In a dial gauge, this shaft carries the pointer and is turned through 270° by a toothed sector (120 teeth to the full circle, module 0.3, 20°, profile shift -0.35) whose axis is 19.5 mm away. Measured forward from the rear movement plate's front face, the 1 mm plates lie at -1 to 0 and 6 to 7 mm, both with 1.2 mm pivot holes and a solid ledge behind the rear one; the sector lies at 1.5 to 2.5 mm, a hairspring's collet with a 2 mm bore at 3.2 to 5.2 mm, the dial with a 3 mm hole at 9.5 to 10.3 mm, and the pointer's hub, with a 1.1 mm bore, at 11 to 13.3 mm. The hub goes on with about 90 N, the shaft must turn without sticking, and 10,000 are needed a year, two per product.

At module 0.3, axes 19.5 mm apart share 130 teeth, so the pinion has 10 against the sector's 120. Their profile shift of +0.35 matches the sector's and thickens their roots. The teeth run from 0.12 to 3.2 mm, well past both faces of the sector.

The 1.17 mm pivots have 0.03 mm of play in the plates. The shoulders stand 5.76 mm apart between plates 6 mm apart, which leaves 0.24 mm of end play. The tool may leave a radius of 0.1 mm at most there, or it would use up that play. The rear pivot ends 0.25 mm short of the ledge.

A 2.03 mm seat grips the collet. At the front the shaft tapers 1:30 and measures 1.125 mm at the hub's mouth, so the hub wedges at any angle without a key. Pressing it on puts about 91 MPa into the shaft at the hub's mouth.

Stainless 303 resists wear and corrosion and still turns and hobs well.

The model, in CadQuery:

```python
"""Pinion. z runs forward from the middle of the sector's thickness; the rear plate's front face lies at z = -2."""

import math
import cadquery as cq


def polar(radius, angle):
    return radius * math.cos(angle), radius * math.sin(angle)


TIGHT, RUNNING = 0.03, 0.03  # on the shaft of a press fit, off the shaft of a pivot
LEDGE_Z = -3
POINTER_Z = 10.6
HUB_Z = 9
HUB_BORE = 1.1
HUB_TIGHT = 0.025
HUB_TAPER = 1 / 30
MODULE = 0.3
PINION_TEETH = 10
SHIFT = 0.35
BACKLASH = 0.02
FRAME_T = 1
POST_L = 6
PIVOT_D = 1.2
ARBOR_D = 2
END_PLAY = 0.12
PINION_TOP = 1.2
COLLET_L = 2
POST_Z = LEDGE_Z + FRAME_T


def section(*corners):
    """Half section about z. A corner is (diameter, z)."""
    return cq.Workplane("XZ").polyline([(d / 2, z) for d, z in corners]).close()


def tip_radius(teeth, shift):
    return MODULE * (teeth / 2 + 1 + shift)


def tooth_gap(teeth, shift):
    """The gap between two 20 degree involute teeth, on +x."""
    pressure, tip = math.radians(20), tip_radius(teeth, shift)
    base, root = MODULE * teeth / 2 * math.cos(pressure), tip - 2.25 * MODULE
    at_base = (math.pi / 2 - 2 * shift * math.tan(pressure) + BACKLASH / MODULE) / teeth - math.tan(pressure) + pressure

    def flank(r, side=1):
        roll = math.acos(min(1, base / r))
        return polar(r, side * (at_base + math.tan(roll) - roll))

    start = max(base, root + 0.1 * MODULE)
    middle, end = (start + tip) / 2, tip + 0.05
    return (
        cq.Workplane("XY", origin=(0, 0, POST_Z))
        .moveTo(*flank(root))
        .lineTo(*flank(start))
        .threePointArc(flank(middle), flank(end))
        .lineTo(tip + MODULE, 0)
        .lineTo(*flank(end, -1))
        .threePointArc(flank(middle, -1), flank(start, -1))
        .lineTo(*flank(root, -1))
        .close()
    )


def journals():
    """z of an arbor's rear end and of its two shoulders, between the movement's plates."""
    return LEDGE_Z + 0.25, POST_Z + END_PLAY, POST_Z + POST_L - END_PLAY


def pinion_blank():
    """The pointer's hub wedges on the taper at its front end."""
    (end, low, high), pivot, tip = journals(), PIVOT_D - RUNNING, 2 * tip_radius(PINION_TEETH, SHIFT)
    seat, shaft, collet, top = ARBOR_D + TIGHT, ARBOR_D - 0.1, PINION_TOP + COLLET_L, POINTER_Z + 1
    grip = HUB_BORE + HUB_TIGHT  # at the hub's mouth
    return section(
        (0, end), (pivot, end), (pivot, low), (tip, low), (tip, PINION_TOP), (seat, PINION_TOP), (seat, collet), (shaft, high),
        (pivot, high), (pivot, HUB_Z - (pivot - grip) / HUB_TAPER), (grip - (top - HUB_Z) * HUB_TAPER, top), (0, top),
    ).revolve(360, (0, 0, 0), (0, 1, 0))


pinion = pinion_blank()
gap = tooth_gap(PINION_TEETH, SHIFT).extrude(PINION_TOP - POST_Z)
for i in range(PINION_TEETH):
    pinion = pinion.cut(gap.rotate((0, 0, 0), (0, 0, 1), i * 360 / PINION_TEETH))

result = pinion
```
